A welding table turns on a reducer that sits on this deck, the top plate of a welded box that tilts.
- Datum: the turning axis on the deck's upper face; x along the box.
- End plates are welded on at x −216 and 131. Side plates, 6 mm thick and 149 mm deep, are welded under both long edges, 148 mm apart outside.
- Reducer: 140 mm flange, 116 mm pilot, twelve M6 on a 128 mm circle from 15°. It must sit flat and square after welding; its motor hangs below.
- Brush holder, 48 × 140 mm, centred at x −130: M6 screws at y ±60, leads down through it at y ±30, in 14 mm holes.
- A 6 mm gauge pin at radius 100, 30°.
- Load: 200 kg on the table, any tilt to 90°.
- 100 a year.

The reducer's hole decides the thickness. It leaves only 148 − 116 = 32 mm of width beside it. Level, 2,000 N make 2,000 × 0.216 × 0.131 / 0.347 = 163 N m there, which would put 156 MPa into a deck standing alone. Welded to the deep side plates it works as the top of a channel, and sees far less. So 15 mm S235 is enough, and it gives the M6 screws plenty of thread.

The blank is laser-cut, 347 × 148 mm. Welding pulls it, so the reducer's seat waits until the box is finished. Then a 144 mm circle is faced 1 mm deep, bored to 116 mm and tapped, all from above. The holes for the brush leads are 24 mm, wider than the holder's, so no lead rubs on a steel edge. The gauge pin's hole is reamed right through.

The model, in build123d:

```python
"""Cradle deck. Here z = 0 is its underside; the brief's datum, the upper face, is at z = 15."""

import math
from collections import namedtuple
from build123d import *

STOCK = 2.5
FACE_CUT = 1  # taken off rolled plate where something bears on it
PITCH = {3: 0.5, 4: 0.7, 5: 0.8, 6: 1, 8: 1.25, 10: 1.5, 12: 1.75, 16: 2, 20: 2.5}  # ISO 261, coarse
DRILL_POINT = 140
ZERO_PIN = 6
WAYS = {"+Z": ((0, 0, 1), (1, 0, 0)), "-Z": ((0, 0, -1), (1, 0, 0)), "+Y": ((0, 1, 0), (1, 0, 0)), "-Y": ((0, -1, 0), (1, 0, 0)),
        "+X": ((1, 0, 0), (0, 1, 0)), "-X": ((-1, 0, 0), (0, -1, 0))}
Holes = namedtuple("Holes", "face at d depth kind through sink pitch")
Cut = namedtuple("Cut", "face rim top floor lead")


def facing(way, x=0, y=0, z=0):
    return Plane((x, y, z), x_dir=WAYS[way][1], z_dir=WAYS[way][0])


def polar(radius, angle):
    return radius * math.cos(math.radians(angle)), radius * math.sin(math.radians(angle))


def ring(pcd, count, first=0):
    return [polar(pcd / 2, first + 360 * k / count) for k in range(count)]


def grid(dx, dy, x=0, y=0):
    return [(x + i * dx / 2, y + j * dy / 2) for i, j in ((-1, -1), (1, -1), (1, 1), (-1, 1))]


def oblong(width, height, r, x=0, y=0):
    """A rim: the circles (x, y, r) that a closed outline runs round, anticlockwise. A negative r is a hollow corner."""
    return [(u, v, r) for u, v in grid(width - 2 * r, height - 2 * r, x, y)]


def tapped(face, at, d, depth, through=False, pitch=None):
    return Holes(face, at, d, depth, "tap", through, None, pitch or PITCH[d])


def reamed(face, at, d, depth, through=True):
    return Holes(face, at, d, depth, "ream", through, None, None)


def seat(face, d, depth, lead=0.5, at=(0, 0)):
    return Cut(face, [(*at, d / 2)], 0, -depth, lead)


def flat(face, rim, stock=STOCK + 1):
    return Cut(face, rim, stock, 0, 0)


Reducer = namedtuple("Reducer", "flange pilot out back thick front face case_bolt case_at out_bolt out_at thread hub bore pin pin_at throw name")
SMALL_RV = Reducer(140, 116, 100, 22, 12, 32, 38, 6, ring(128, 12, 15), 8, ring(78, 8, 22.5), 16, 30, 0, 8, [(39, 0)], 0.25, "sealed single-stage cycloidal reducer 149:1, 290 N m")
CRADLE_LEFT = -230
CRADLE_RIGHT = 145
CRADLE_HALF = 74
CRADLE_T = 15
END_T = CRADLE_T - FACE_CUT
SHOE_X = -130
SHOES_Y = (-30, 30)
SHOE_LEAD_HOLE = 14
SHOE_HOLDER_BOLTS_AT = ring(120, 2, 90)
TURN_ZERO_AT = [polar(100, 30)]
DECK_TOP = facing("+Z", z=CRADLE_T)
DECK_FACE = flat(DECK_TOP.offset(-FACE_CUT), [(0, 0, SMALL_RV.flange / 2 + 2)], FACE_CUT)
DECK_SEAT = seat(DECK_FACE.face, SMALL_RV.pilot, CRADLE_T, 1)
DECK_TAPS = tapped(DECK_FACE.face, SMALL_RV.case_at, 6, CRADLE_T - FACE_CUT, True)
DECK_HOLDER_TAPS = tapped(facing("+Z", SHOE_X, 0, CRADLE_T), SHOE_HOLDER_BOLTS_AT, 6, CRADLE_T, True)
DECK_LEAD_HOLES = (SHOE_LEAD_HOLE + 10, [(SHOE_X, y) for y in SHOES_Y])
DECK_ZERO = reamed(DECK_TOP, TURN_ZERO_AT, ZERO_PIN, CRADLE_T)


def outline(rim):
    """The face inside the tangents and arcs that run round the rim's circles."""
    if len(rim) == 1:
        return Face(Wire([Edge.make_circle(rim[0][2], Plane(rim[0][:2]))]))
    normals = [math.atan2(b[1] - a[1], b[0] - a[0]) - math.acos((a[2] - b[2]) / math.dist(a[:2], b[:2])) for a, b in zip(rim, rim[1:] + rim[:1])]
    on = lambda circle, angle: Vector(circle[0] + circle[2] * math.cos(angle), circle[1] + circle[2] * math.sin(angle))
    edges = []
    for k, circle in enumerate(rim):
        come, go = normals[k - 1], normals[k]
        sweep = (go - come) % math.tau if circle[2] > 0 else -((come - go) % math.tau)
        if circle[2]:
            edges.append(Edge.make_three_point_arc(on(circle, come), on(circle, come + sweep / 2), on(circle, go)))
        edges.append(Edge.make_line(on(circle, go), on(rim[(k + 1) % len(rim)], go)))
    return Face(Wire(edges))


def corners(profile):
    """A turned profile as (radius, z) points, with its chamfers cut."""
    points, out = [Vector(p[0] / 2, p[1]) for p in profile], []
    for k, (here, given) in enumerate(zip(points, profile)):
        ways = (points[k - 1] - here, points[(k + 1) % len(points)] - here)
        out += [here + way.normalized() * given[2] for way in ways] if len(given) > 2 else [here]
    return [(p.X, p.Y) for p in out]


def half_section(profile):
    return Plane.XZ * Face(Wire.make_polygon(corners(profile)))


def hole_depths(holes):
    """Diameter and full-diameter depth of the drill, and the depth of the tap or reamer after it."""
    if holes.kind == "tap":
        depth = holes.depth + 2 * holes.pitch * holes.through
        return round(round((holes.d - holes.pitch) * 20) / 20, 2), depth + 2 * holes.pitch, depth
    depth = holes.depth + holes.through
    return (holes.d - 0.2, depth + 1, depth) if holes.kind == "ream" else (holes.d, depth, depth)


def hole_tool(holes):
    core, deep, sized = hole_depths(holes)
    point = core / 2 / math.tan(math.radians(DRILL_POINT / 2))
    mouth = [(holes.sink[0], 0.5), (holes.sink[0], -holes.sink[1]), (holes.d, -holes.sink[1])] if holes.sink else [(holes.d, 0.5)]
    if holes.kind == "countersink":
        mouth = [(holes.sink[0] + 1, 0.5), (holes.d, (holes.d - holes.sink[0]) / 2)]
    step = [(holes.d, -sized), (core, -sized)] if deep > sized else []
    return Solid.revolve(half_section([(0, 0.5), *mouth, *step, (core, -deep), (0, -deep - point)]), 360, Axis.Z)


def cut_tool(cut):
    if len(cut.rim) > 1:
        return Solid.extrude(Pos(0, 0, cut.floor) * outline(cut.rim), (0, 0, cut.top - cut.floor + 0.3))
    x, y, r = cut.rim[0]
    mouth = [(2 * (r + cut.lead + 0.3), cut.top + 0.3), (2 * r, cut.top - cut.lead)] if cut.lead else [(2 * r, cut.top + 0.3)]
    return Pos(x, y) * Solid.revolve(half_section([(0, cut.top + 0.3), *mouth, (2 * r, cut.floor), (0, cut.floor)]), 360, Axis.Z)


def machine(*features):
    """Cuts faces, seats and hole patterns from the part that is being built."""
    for feature in features:
        if isinstance(feature, Cut):
            add(feature.face * cut_tool(feature), mode=Mode.SUBTRACT, clean=False)
        else:
            tool = hole_tool(feature)
            add([feature.face.location * Pos(*at) * tool for at in feature.at], mode=Mode.SUBTRACT, clean=False)


CRADLE_L, CRADLE_MID = CRADLE_RIGHT - CRADLE_LEFT, (CRADLE_RIGHT + CRADLE_LEFT) / 2
DECK_RIM = oblong(CRADLE_L - 2 * END_T, 2 * CRADLE_HALF, 0, CRADLE_MID)
rim = DECK_RIM
thick = CRADLE_T
windows = ()
holes = [DECK_LEAD_HOLES]
features = [DECK_FACE, DECK_SEAT, DECK_TAPS, DECK_HOLDER_TAPS, DECK_ZERO]

with BuildPart() as piece:
    with BuildSketch():
        add(outline(rim))
        for window in windows:
            add(outline(window), mode=Mode.SUBTRACT)
        for d, places in holes:
            with Locations(*places):
                Circle(d / 2, mode=Mode.SUBTRACT)
    extrude(amount=thick)
    machine(*features)

result = piece.part
```
